Wanted: the hub that carries two folding propeller blades on an electric motor, six per drone, 2,400 a year.

The datum is the motor's rotating top face, on the shaft's axis. The face has a 6 mm pilot standing 4 high and four M3 threads at (±4.5, ±9). The blades pivot at (±20, 0). Each root is 21 wide with a rounded end and 5.8 thick; it lies on a 1.6 washer and under a spring that takes 0.6. A cap plate 2 mm thick closes the top. The pivot is a shoulder screw: 8 mm shoulder, 12 long, then 6.5 mm of M5 thread. Its head sits on the cap.

The blades swing about 90 degrees each way when the craft is stowed, and need a stop there. At 6,200 rpm each pulls outward with roughly 2 kN. Thrust is 118 N and torque 3 N m. Run-out matters, since it shakes the craft.

Run-out decides the process. I mill the hub from a 6061 block so that pilot bore, screw holes and both pivot seats come from one set-up.

The root, washer and spring stack to 8 mm, so a centre block 8 mm high carries the cap. It is 18 mm wide, which leaves 0.5 mm to the rounded roots, and the root's flank meets it as the stop when the blade is folded. The motor screws pass through slots that open at the block's edges.

The base is 9 mm thick. A seat 2 mm deep and 8.05 wide takes the end of the shoulder, and the 7 mm left hold the 6.5 mm of thread. With the other end of the shoulder held in the cap, each seat takes about 1 kN on 16 mm2, or 62 MPa, and the thread is spared the side load.

In plan the base has round ends of 11 mm radius under the pivots and a 35 mm waist round the motor screws, with blended corners between.

The part in build123d (millimetres):

```python
"""Propeller hub."""

import math
from build123d import *

CLEAR = {3: 3.4, 4: 4.5, 5: 5.5}  # ISO 273 clearance holes


def four(x, y):
    return [(x, y), (-x, y), (-x, -y), (x, -y)]


PILOT_D = 6
HUB_PIVOT_X = 20
HUB_END_R = 11
HUB_BASE_T = 9
HUB_BLOCK = (18, 28, 8)
HUB_SCREWS = four(4.5, 9)
HUB_WAIST_D, HUB_BLOCK_R, HUB_WINDOW = 35, 2, 4.4
SHOULDER_D = 8
SHOULDER_PILOT = 2
SHOULDER_PLAY = 0.05
DOWN = (Align.CENTER, Align.CENTER, Align.MAX)


def hub_outline():
    with BuildSketch() as outline:
        SlotCenterToCenter(2 * HUB_PIVOT_X, 2 * HUB_END_R)
        Circle(HUB_WAIST_D / 2)
        fillet([v for v in outline.vertices() if abs(abs(v.Y) - HUB_END_R) < 0.01 and abs(v.X) < HUB_PIVOT_X - 1], 6)
    return outline.sketch


with BuildPart() as hub:
    extrude(hub_outline(), amount=HUB_BASE_T)
    with BuildSketch(Plane.XY.offset(HUB_BASE_T)):
        RectangleRounded(*HUB_BLOCK[:2], HUB_BLOCK_R)
        with Locations(*[(x, y + math.copysign(HUB_WINDOW, y)) for x, y in HUB_SCREWS]):
            SlotCenterToCenter(2 * HUB_WINDOW, HUB_WINDOW, rotation=90, mode=Mode.SUBTRACT)
    extrude(amount=HUB_BLOCK[2])
    Hole(PILOT_D / 2 + 0.025)
    with Locations(*HUB_SCREWS):
        Hole(CLEAR[3] / 2)
    with Locations((HUB_PIVOT_X, 0, HUB_BASE_T), (-HUB_PIVOT_X, 0, HUB_BASE_T)):
        Hole(5 / 2)
        Cylinder((SHOULDER_D + SHOULDER_PLAY) / 2, SHOULDER_PILOT, align=DOWN, mode=Mode.SUBTRACT)

result = hub.part
```
